Steering torque in a driverless truck passes from a gear motor to a large spur gear through one small gear. The large one has 95 teeth of module 3 with 20° pressure angle, is 25 mm wide, and turns on an axis 171 mm from the motor's. The motor's shaft is 20 mm thick and 23 mm long up to a 25 mm shoulder. It has a 6 mm key, 22 mm long with round ends, that stands 2.5 mm proud. A washer and an M8 screw in the shaft's end are to clamp the small gear against the shoulder, which lies 1 mm above the large gear's upper face. It works at 50 N m, with peaks of 100, in both directions, and with little grease. We need 200 a year.

The distance gives the tooth count: 2 x 171 / 3 - 95 = 19, a ratio of 5:1. Nineteen teeth at 20° can be hobbed to standard form without undercut.

Peak torque puts 100 / 0.0285 = 3.5 kN on the teeth. Over the 23 mm that mesh, the root sees about 160 MPa. The key is harder on the part: at peak it presses the slot with 10 kN on 16 x 2.5 mm, or 250 MPa. Mild steel would yield there, so the pinion is cut from a heat-treated billet of 42CrMo4.

It is 24 mm wide, 1 mm more than the shaft's length, so the washer clamps the gear and does not run onto the shaft's end.

The blank is turned to 63 mm, the keyway broached through and the teeth hobbed. They are cut slightly thin, for backlash, so that small errors in the centre distance do not jam the mesh.

The model, in FreeCAD:

```python
"""Steering pinion, about its own axis. z is the height above the floor; the shaft's shoulder is at 332."""

import math

import FreeCAD as App
import Part
from FreeCAD import Vector

STEER_M = 3
STEER_TEETH = (19, 95)
PINION_Z = 308
PINION_W = 24


def flank(m, teeth, shift=0, backlash=0.0):
    """(radius, half angle) along an involute tooth of 20 degrees, from root to tip."""
    pitch, pressure = m * teeth / 2, math.radians(20)
    base, root, tip = pitch * math.cos(pressure), pitch - (1.25 - shift) * m, pitch + (1 + shift) * m
    half = (math.pi * m / 2 + 2 * shift * m * math.tan(pressure) - backlash) / (2 * pitch) + math.tan(pressure) - pressure
    start = max(base, root)
    radii = [root] * (root < base) + [start + (tip - start) * k for k in (0, 0.1, 0.25, 0.45, 0.7, 1)]
    points = []
    for r in radii:
        a = math.acos(min(base / r, 1))
        points.append((r, half - math.tan(a) + a))
    return points


def flank_edges(points):
    """The involute, with a radial line below it where the root lies inside the base circle."""
    edges = []
    if len(points) > 6:
        edges.append(Part.LineSegment(points[0], points[1]).toShape())
    curve = Part.BSplineCurve()
    curve.interpolate(points[-6:])
    edges.append(curve.toShape())
    return edges


def gear(m, teeth, backlash):
    """A spur gear's outline, with a tooth on +x."""
    side, edges = flank(m, teeth, 0, backlash), []

    def placed(n, way):
        turn = 2 * math.pi * n / teeth
        return [Vector(r * math.cos(turn + way * a), r * math.sin(turn + way * a), 0) for r, a in side]

    for k in range(teeth):
        rise, fall, after = placed(k, -1), placed(k, 1), placed(k + 1, -1)
        edges += flank_edges(rise)
        edges.append(Part.LineSegment(rise[-1], fall[-1]).toShape())
        edges += reversed(flank_edges(fall))
        edges.append(Part.LineSegment(fall[0], after[0]).toShape())
    return Part.Face(Part.Wire(edges))


GEAR_BORE = 20.02
GEAR_KEYWAY = (6, 12.8)
BORE_CHAMFER = 0.5


def backlash(m):
    return 0.06 * m


outline = gear(STEER_M, STEER_TEETH[0], backlash(STEER_M))
outline.translate(Vector(0, 0, PINION_Z))
pinion = outline.extrude(Vector(0, 0, PINION_W))

# bore, chamfered at both ends
r = GEAR_BORE / 2
top = PINION_Z + PINION_W
pinion = pinion.cut(Part.makeCylinder(r, PINION_W, Vector(0, 0, PINION_Z)))
pinion = pinion.cut(Part.makeCone(r + BORE_CHAMFER, r, BORE_CHAMFER, Vector(0, 0, PINION_Z)))
pinion = pinion.cut(Part.makeCone(r, r + BORE_CHAMFER, BORE_CHAMFER, Vector(0, 0, top - BORE_CHAMFER)))

# keyway
wide, to = GEAR_KEYWAY
pinion = pinion.cut(Part.makeBox(to, wide, PINION_W, Vector(0, -wide / 2, PINION_Z)))

result = pinion
Part.show(result)
```
